This shaft carries a track's driving pulley on the cleaning robot and takes its torque from a gearbox. The gearbox must feel torque only, no belt pull.

From the gearbox end: a bearing 25 × 37 × 7 at 0 to 7 mm and another at 82 to 89. The pulley sits midway between them, 62 wide, with a 31.98 bore and a keyway for a 6 × 6 × 28 key. A 2.5 mm retaining disc with a 28.6 hole is screwed to each of its faces. The gearbox's 14 mm shaft reaches 29 mm in, with a 5 mm key, 23 long with round ends, standing 2 mm proud.

Peak torque is 20 N m. The belt pulls on the pulley with 440 N, and with up to 330 N more when driving. Rain and grit get in. Two per robot, 600 a year.

To keep belt pull off the gearbox, the shaft is hollow and runs on its own two bearings. The gearbox shaft floats in a 14.1 bore and turns it through two keys alone. At 20 N m each key presses its keyway with about 40 MPa, which is easy for 7075 aluminium.

One key can't pass torque only. At 20 N m it would also push the gearbox shaft sideways with about 2.9 kN, and that shaft would have to give 0.05 mm before the bore's wall held it. So the shaft has two 5 mm keyways, opposite each other: each key presses with about 1.4 kN, in opposite directions, and the pushes cancel. The gearbox's designer is asked for a second key, like the first and opposite it. Until the gearbox has it, its one key still pushes sideways with the full 2.9 kN, and "torque only" is missed. Where the two shafts stand out of line, one key bears more than the other and some side push is left; to keep that small, the housing of the bearing next to the gearbox is centred on the gearbox's spigot.

It is turned from bar, 89 long. The ends are 25.008, a tight fit for the bearings' inner rings. Next to them, 28 mm shoulders touch only those rings. The middle is 31.95 over exactly the pulley's 62 mm, so the two discs, which pass over the 28 mm steps, trap the pulley on it.

The bore opens to 19.5 beyond 44 mm, for the broach to run out. The keyways' corners lie 9.63 mm from the axis and the bore's wall 9.75; with a bore of 19 the wall would lie at 9.5, and the broach would score it. At least 2.75 mm of wall remains, also under the pulley key's milled seat. The shaft is anodised.

CAD program (FreeCAD, mm):

```python
"""Drive shaft."""

import FreeCAD as App
import Part
from FreeCAD import Vector

B6002 = (15, 32, 9)
B6805 = (25, 37, 7)
EDGE, TIGHT = 0.5, 0.008  # lead-in chamfer of turned pieces; oversize of a k5 journal
PLATE = 4
SEAT_GRIP = 0.02  # the pulley's bore is so much under 32
TUB_X = 142
PULLEY_W = 62
TRACK_IN, TRACK_OUT = TUB_X + PLATE, 239  # the faces of the two plates that look at the belt
TRACK_W = TRACK_OUT - TRACK_IN
GEARBOX_SHAFT = 14
GEARBOX_KEY = 5
HOUSING_T = 9
PULLEY_KEY = (6, 28)
KEY_DEPTHS = {3: (1.8, 1.4), 5: (3, 2.3), 6: (3.5, 2.8)}  # in the shaft, in the hub


def is_groove(steps, k):
    return 0 < k < len(steps) - 1 and steps[k][1] <= 3 and steps[k][0] < min(steps[k - 1][0], steps[k + 1][0])


def stepped(steps, z=0, inside=False):
    """The (r, z) corners of a row of (diameter, length); corners that stand out are chamfered, but not at a groove."""
    points, out = [], -1 if inside else 1
    for k, (d, length) in enumerate(steps):
        ends = []
        for other in (k - 1, k + 1):
            at_end = not 0 <= other < len(steps)
            drop = 2 * EDGE if at_end else out * (d - steps[other][0]) / 2
            if inside:
                chamfered = at_end or drop >= 1.5
            else:
                chamfered = not is_groove(steps, other)
            ends.append(min(EDGE, drop / 2, length / 3) if drop > 0 and chamfered else 0)
        if ends[0]:
            points.append((d / 2 - out * ends[0], z))
        points += [(d / 2, z + ends[0]), (d / 2, z + length - ends[1])]
        if ends[1]:
            points.append((d / 2 - out * ends[1], z + length))
        z += length
    return points


def turn(steps, bores, z=0):
    """Revolves a row of (diameter, length) about z; bores is such a row for the inside, and as long."""
    points = stepped(steps, z) + stepped(bores, z, True)[::-1]
    profile = Part.makePolygon([Vector(r, 0, h) for r, h in points + points[:1]])
    return Part.Face(profile).revolve(Vector(0, 0, 0), Vector(0, 0, 1), 360)


def slab(x0, x1, y0, y1, z0, z1):
    return Part.makeBox(x1 - x0, y1 - y0, z1 - z0, Vector(x0, y0, z0))


def keyseat(key, x, z):
    w, long = key
    r = w / 2
    low, high = z - long / 2, z + long / 2
    a, b = Vector(x, r, low + r), Vector(x, r, high - r)
    c, d = Vector(x, -r, high - r), Vector(x, -r, low + r)
    return Part.Face(Part.Wire([
        Part.LineSegment(a, b).toShape(),
        Part.Arc(b, Vector(x, 0, high), c).toShape(),
        Part.LineSegment(c, d).toShape(),
        Part.Arc(d, Vector(x, 0, low), a).toShape(),
    ]))


def sunk_key(key, shaft, z):
    """A parallel key in its seat, on +x."""
    floor = shaft / 2 - KEY_DEPTHS[key[0]][0]
    return keyseat(key, floor, z).extrude(Vector(key[0], 0, 0))


SHAFT_L = TRACK_W - 2 * (HOUSING_T - B6805[2])
SHAFT_STEP = (SHAFT_L - PULLEY_W) / 2 - B6805[2]
DRIVE_SHAFT = (
    [(B6805[0] + TIGHT, B6805[2]), (28, SHAFT_STEP), (B6002[1] - SEAT_GRIP - 0.03, PULLEY_W), (28, SHAFT_STEP), (B6805[0] + TIGHT, B6805[2])],
    [(GEARBOX_SHAFT + 0.1, 44), (19.5, SHAFT_L - 44)],
)  # the gearbox's shaft floats in it, and turns it through two keys; the wider bore clears the broach
PULLEY_KEY_AT = (PULLEY_KEY, B6002[1], 55)

shaft = turn(*DRIVE_SHAFT)
shaft = shaft.cut(slab(-GEARBOX_SHAFT / 2 - 2.3, GEARBOX_SHAFT / 2 + 2.3, -GEARBOX_KEY / 2, GEARBOX_KEY / 2, 0, DRIVE_SHAFT[1][0][1] + 1))  # two opposite keyways, so that the keys' side pushes cancel
shaft = shaft.cut(sunk_key(*PULLEY_KEY_AT))

result = shaft.removeSplitter()
Part.show(result)
```
